One finger works a jug's tap through this part.
- It turns on a 2.5 mm pin, 12 mm long, held in the eye of an upright stem. The eye is 5.2 mm wide and 7 mm deep, and ends 3.5 mm above the pin.
- Lifting the stem opens the valve. A spring pulls it down with 16 N when shut, plus 1.5 N per mm. At least 2.5 mm of lift is needed; the stem stops at 4.7 mm.
- Below the pin, at 4.7 mm when shut, is a fixed flat disc, 19 mm across and centred on the stem, to push against.
- Shut, with this part upright, no spring force may be taken from the valve.
- Pulled forward a little and let go, it returns; pulled right over, it stays open.
- Finger force: 15 N at most.
- Above the pin, the jug's wall comes to 20.9 mm behind it.
- Outdoor use, 100,000 a year.

A cam foot on a paddle does both jobs, shutting itself and staying open. The foot ends 4.2 mm below the pin, which leaves 0.5 mm of play over the disc when upright. Its front flat is 8 mm from the pin. Pulled over to 90°, it rests on that flat and holds the stem up by 8 − 4.2 − 0.5 = 3.3 mm. On the way it rolls over a toe of 1.2 mm radius, which goes over centre at about 68°.

The paddle is 23 mm wide and reaches 30 mm above the pin. Opening starts at about 16 × 6.5 / 30 = 3.5 N before friction.

The fork is 12.3 mm wide with a 5.4 mm slot for the stem, and turns on the pin's ends in a 2.7 mm hole.

ABS makes it stiff. Plain ABS turns brittle in sunlight, so it must be a UV-stabilised grade. It is injection moulded, parted near its flat back, with one side pin for the hole. The paddle is dished to keep its wall even.

The model, in FreeCAD:

```python
"""Lever."""

import math

import FreeCAD as App
import Part
from FreeCAD import Vector

DRAFT = 1
STEM_W = 5.2
PIN_D = 2.5
HEEL, TOE, TOE_R, FLAT_TOP, LEVER_BACK = 4.2, 8, 1.2, 10.5, 7.5  # the cam
FORK_W, FORK_TOP, SLOT_W, SLOT_TOP = 12.3, 7.5, STEM_W + 0.2, 5
PADDLE_W, PADDLE_TOP, PADDLE_T, PADDLE_RIM = 23, 30, 2, 2.5
PIN_HOLE = PIN_D + 0.2  # the fork turns on the pin's plain ends


def drafted(wire, length, taper):
    """Solid from a wire in an XZ plane towards -y, narrowing by taper degrees."""
    end = wire.makeOffset2D(-length * math.tan(math.radians(taper))).Wires[0]
    return Part.makeLoft([wire, end.translated(Vector(0, -length, 0))], True, True)


def rounded(points, radius):
    """Closed polygon with all its corners rounded."""
    arcs = []
    for i, p in enumerate(points):
        u = (points[i - 1] - p).normalize()
        v = (points[(i + 1) % len(points)] - p).normalize()
        half = u.getAngle(v) / 2
        inward = (u + v).normalize()
        reach = radius / math.tan(half)
        middle = p + inward * (radius / math.sin(half) - radius)
        arcs.append((p + u * reach, middle, p + v * reach))
    edges = []
    for i, arc in enumerate(arcs):
        edges.append(Part.LineSegment(arcs[i - 1][2], arc[0]).toShape())
        edges.append(Part.Arc(*arc).toShape())
    return Part.Wire(edges)


fork, paddle, depth = FORK_W / 2, PADDLE_W / 2, LEVER_BACK + TOE

# the paddle's sides run on down into the fork, to z = 0
shoulder = PADDLE_TOP - 1.5
foot = fork - FORK_TOP * (paddle - fork) / (shoulder - FORK_TOP)

# the tip's arc, and the 2.5 mm corner between it and the side
corner_r = 2.5
rise = PADDLE_TOP - shoulder
tip_r = (paddle**2 + rise**2) / (2 * rise)
tip_centre = Vector(0, LEVER_BACK, PADDLE_TOP - tip_r)
right_foot = Vector(foot, LEVER_BACK, 0)
side = Vector(paddle - foot, 0, shoulder).normalize()
start = right_foot + Vector(-side.z, 0, side.x) * corner_r
offset = start - tip_centre
along = offset.dot(side)
run = -along + math.sqrt(along**2 - offset.dot(offset) + (tip_r - corner_r) ** 2)
corner = start + side * run
side_end = right_foot + side * run
tip_end = tip_centre + (corner - tip_centre).normalize() * tip_r
corner_mid = corner + (side_end + tip_end - corner * 2).normalize() * corner_r


def left(p):
    return Vector(-p.x, p.y, p.z)


outline = Part.Wire([
    Part.LineSegment(left(right_foot), right_foot).toShape(),
    Part.LineSegment(right_foot, side_end).toShape(),
    Part.Arc(side_end, corner_mid, tip_end).toShape(),
    Part.Arc(tip_end, Vector(0, LEVER_BACK, PADDLE_TOP), left(tip_end)).toShape(),
    Part.Arc(left(tip_end), left(corner_mid), left(side_end)).toShape(),
    Part.LineSegment(left(side_end), left(right_foot)).toShape(),
])
block = Part.makePolygon([
    Vector(-fork, LEVER_BACK, -HEEL),
    Vector(fork, LEVER_BACK, -HEEL),
    Vector(fork, LEVER_BACK, FORK_TOP + 1),
    Vector(-fork, LEVER_BACK, FORK_TOP + 1),
    Vector(-fork, LEVER_BACK, -HEEL),
])
lever = drafted(block, depth, DRAFT).fuse(drafted(outline, depth, DRAFT)).removeSplitter()

bottom = min(lever.Faces, key=lambda f: f.CenterOfMass.z)
lever = lever.makeFillet(TOE_R, [e for e in bottom.Edges if e.BoundBox.YLength < 0.1])  # toe and heel

# the paddle tapers from the flat to its tip
wedge = Part.makePolygon([
    Vector(-paddle, -TOE, FLAT_TOP),
    Vector(-paddle, LEVER_BACK - 3.5, PADDLE_TOP + 1),
    Vector(-paddle, -TOE, PADDLE_TOP + 1),
    Vector(-paddle, -TOE, FLAT_TOP),
])
lever = lever.cut(Part.Face(wedge).extrude(Vector(2 * paddle, 0, 0)))
slope = Vector(0, FLAT_TOP - PADDLE_TOP - 1, LEVER_BACK - 3.5 + TOE)
slant = next(f for f in lever.Faces if f.normalAt(0, 0).getAngle(slope) < 0.001)
lever = lever.makeFillet(0.8, sorted(slant.Edges, key=lambda e: e.CenterOfMass.z)[1:])

dish_y = LEVER_BACK - PADDLE_T
dish = rounded(
    [
        Vector(PADDLE_RIM - fork, dish_y, FORK_TOP),
        Vector(fork - PADDLE_RIM, dish_y, FORK_TOP),
        Vector(paddle - PADDLE_RIM - 0.5, dish_y, PADDLE_TOP - 3),
        Vector(0.5 + PADDLE_RIM - paddle, dish_y, PADDLE_TOP - 3),
    ],
    1,
)
lever = lever.cut(drafted(dish, depth, -DRAFT))

# clears the stem over the whole range
slot = rounded(
    [
        Vector(-SLOT_W / 2, LEVER_BACK, SLOT_TOP - 3 * HEEL),
        Vector(SLOT_W / 2, LEVER_BACK, SLOT_TOP - 3 * HEEL),
        Vector(SLOT_W / 2, LEVER_BACK, SLOT_TOP),
        Vector(-SLOT_W / 2, LEVER_BACK, SLOT_TOP),
    ],
    0.6,
)
lever = lever.cut(drafted(slot, depth + 1, -0.6))

lever = lever.cut(
    Part.makeCylinder(PIN_HOLE / 2, 2 * FORK_W, Vector(-FORK_W, 0, 0), Vector(1, 0, 0))
)

result = lever
Part.show(result)
```
